The encoder lead leaves a motor's rear cover through this small housing. z runs rearward from the cover's rim, y up from the shaft axis.

- Cover: top at y 21, falling 0.6° toward its end at z 24.5. A lip, 21 mm wide and 0.8 high, runs from z 3.55 to 21.55; the wires come up inside it. A notch cuts the top from 8.4 mm off centre outward on one side, to z 2.2. The joint is permanent and watertight.
- Lead: leaves square to a face that starts at y 26.3, z 0 and rises rearward at 35°. A plate, 24.6 x 10.5 mm, lies there. Two 2.2 mm tapping screws reach 5 mm in, 8.5 mm either side, 4.4 mm up the slope.
- Between the screws: a grommet 9.8 x 6.8 x 2.0, squeezed 0.4, then a passage for a 7.4 x 3.4 plug.

Stay below y 36. IP65, flame-retardant, 80 °C. 60,000 a year.

All the holes stand square to the slope, so the moulding draws that way too and needs no slides. The material is PBT-GF30 V0, which also welds to a cover of the same plastic.

A flat foot won't weld watertight, so this one has an energy director all round for the ultrasonic weld: a bead 0.5 mm high and 1 mm wide with a 90° point. Its flanks lean 45° from square to the foot and the draw only 35.6°, so it still draws square to the slope. Along the front it lies between z 2.35 and 3.35, behind the cover's notch. The ridge is drawn as moulded: the bead melts in the weld, and lets the foot down onto the cover. PBT sets fast, so even with the bead the weld may leak: welded samples must withstand the water jet of IP65 before the part is released, and if any leaks, a run of epoxy round the foot must seal the joint.

The ridge is 25 mm wide, with side walls and roof of 1.7 mm. The back wall grows from 1.6 mm at its foot to over 4 mm under the roof, as the hollow draws square to the slope, and a sink mark can show there. Its crest is at y 32.3, where the 10.5 mm slope ends, and the roof falls from there to the back. The front wall is 3.5 mm thick, because the cover's notch takes away the first 2.2 mm of its footing on one side. The hollow behind it fits over the cover's lip.

The sloping wall is 3.8 mm thick. The grommet's seat is 1.6 mm deep, so 0.4 mm of rubber stands proud for the plate to squeeze. Below it an 8.4 x 5.4 mm port lets the plug through.

The screws need more depth than the wall has. Bosses inside keep the 1.85 mm pilot holes, 5.6 mm deep, closed by another 1 mm, so water can't follow the threads.

CAD program (CadQuery, mm):

```python
"""Cover ridge. Moulded apart and welded to the cover, as its hollow can't be drawn with the cover's core.

The origin is the foot of the slope, at the brief's y 26.3, z 0; here y runs up the slope, and z stands square out of it.
"""

import cadquery as cq
from math import cos, radians, sin, tan

FLANGE = 42
HALF = FLANGE / 2
LOBE = 14.2
S_BRACKET_BACK = 66
S_COVER_BACK = 91.5
DRAFT = 0.6
GASKET_GAP = 1
S_COVER = S_BRACKET_BACK + GASKET_GAP
COVER_L = S_COVER_BACK - S_COVER
RIDGE_W, RIDGE_FRONT_Y, RIDGE_BACK_Y, SLOPE, SLOPE_L = 25, 26.3, 26.7, 35, 10.5
RIDGE_WALL = 1.7
RIDGE_FRONT_WALL = 3.5
SLOPE_WALL = 3.8
LEAD_PILOT_D = 1.85
LEAD_PILOT_L = 5.6
LEAD_BOSS_D = 4.6
LEAD_AT = 4.4
LEAD_SCREW_X = 8.5
LEAD_PORT = (8.4, 5.4, 1.5)
GROMMET = (9.8, 6.8, 2.2)
GROMMET_SEAT = 1.6
BEAD_W, BEAD_X, BEAD_FRONT, BEAD_BACK = 1, 11.55, 2.85, 23.45  # the energy director's point runs along the middle of the walls, and at the front behind the cover's notch


def slant(length, angle):
    return length * tan(radians(angle))


def rounded_rect(width, height, radius):
    return cq.Sketch().rect(width, height).vertices().fillet(radius)


SLOPE_PLANE = cq.Plane((0, RIDGE_FRONT_Y, 0), (-1, 0, 0), (0, cos(radians(SLOPE)), -sin(radians(SLOPE))))  # y runs up the ridge's slope
LEAD_SCREWS = [(side * LEAD_SCREW_X, LEAD_AT) for side in (-1, 1)]


def from_slope(y, z):
    """A point of the cover's side view, seen in the slope's frame."""
    point = SLOPE_PLANE.toLocalCoords(cq.Vector(0, y, z))
    return (point.y, point.z)


def ridge_corners():
    """Front foot, foot of the slope, crest, back edge, back foot."""
    back = COVER_L - 0.25
    return [from_slope(HALF, 0), (0, 0), (SLOPE_L, 0), from_slope(RIDGE_BACK_Y, back), from_slope(HALF - slant(back, DRAFT), back)]


def ridge_room():
    """The hollow under the ridge, which draws square to the slope."""
    _, _, *top, _ = ridge_corners()
    more = RIDGE_FRONT_WALL - RIDGE_WALL  # the front wall bridges the notch of a tie bolt's head
    front = [from_slope(y, more) for y in (LOBE, RIDGE_FRONT_Y + slant(more, SLOPE))]
    back = from_slope(HALF, COVER_L - RIDGE_WALL - 0.4)[0]
    room = (
        cq.Workplane("XY", origin=(0, back + 0.4 - RIDGE_W, -2 * RIDGE_W))
        .placeSketch(rounded_rect(RIDGE_W - 2 * RIDGE_WALL + 0.6, 2 * RIDGE_W, 0.8))
        .extrude(2 * RIDGE_W - SLOPE_WALL, taper=DRAFT)
    )
    side = (
        cq.Workplane("YZ", origin=(-HALF, 0, 0))
        .polyline([*front, *top, from_slope(LOBE, 2 * COVER_L)])
        .close()
        .offset2D(-RIDGE_WALL, "intersection")
        .extrude(2 * HALF)
    )
    bosses = (  # bosses keep the screw holes blind
        cq.Workplane("XY", origin=(0, LEAD_AT, -SLOPE_WALL))
        .pushPoints([(-LEAD_SCREW_X - 2, 0), (LEAD_SCREW_X + 2, 0)])
        .slot2D(4 + LEAD_BOSS_D, LEAD_BOSS_D)
        .extrude(SLOPE_WALL - LEAD_PILOT_L - 1, taper=1)
    )
    return room.intersect(side).cut(bosses)


def energy_director():
    """The bead under the foot, which melts in the ultrasonic weld; z = 0 at the foot, y = 0 at its front edge."""
    width, length = 2 * BEAD_X, BEAD_BACK - BEAD_FRONT
    middle = BEAD_FRONT + length / 2
    bead = (
        cq.Workplane("XY", origin=(0, middle, 0))
        .rect(width + BEAD_W, length + BEAD_W)
        .extrude(-BEAD_W, taper=45)
    )
    inside = (  # the inner flanks cross the outer ones half a width down, in a 90 degree point
        cq.Workplane("XY", origin=(0, middle, -2 * BEAD_W))
        .rect(width + 3 * BEAD_W, length + 3 * BEAD_W)
        .extrude(3 * BEAD_W, taper=45)
    )
    return bead.cut(inside)


corners = ridge_corners()
low = corners[-1][1]
ridge = (
    cq.Workplane("YZ", origin=(-HALF, 0, 0))
    .polyline(corners)
    .close()
    .extrude(2 * HALF)
    .edges(">Y")
    .fillet(0.8)
)
drafted = (
    cq.Workplane("XY", origin=(0, 0, low))
    .rect(RIDGE_W, 2 * FLANGE)
    .extrude(1 - low, taper=DRAFT)
)
ridge = ridge.intersect(drafted).cut(ridge_room())

for size, depth in ((GROMMET, GROMMET_SEAT), (LEAD_PORT, SLOPE_WALL + 0.1)):  # grommet seat, port and pilot holes
    ridge = ridge.cut(
        cq.Workplane("XY", origin=(0, LEAD_AT, 0))
        .placeSketch(rounded_rect(*size))
        .extrude(-depth)
    )
ridge = ridge.cut(
    cq.Workplane("XY")
    .pushPoints(LEAD_SCREWS)
    .circle(LEAD_PILOT_D / 2)
    .extrude(-LEAD_PILOT_L)
)

bead = (  # the foot lies on the cover's drafted top
    energy_director()
    .rotate((0, 0, 0), (1, 0, 0), -SLOPE - DRAFT)
    .translate((0, *corners[0]))
)

result = ridge.union(bead)
```
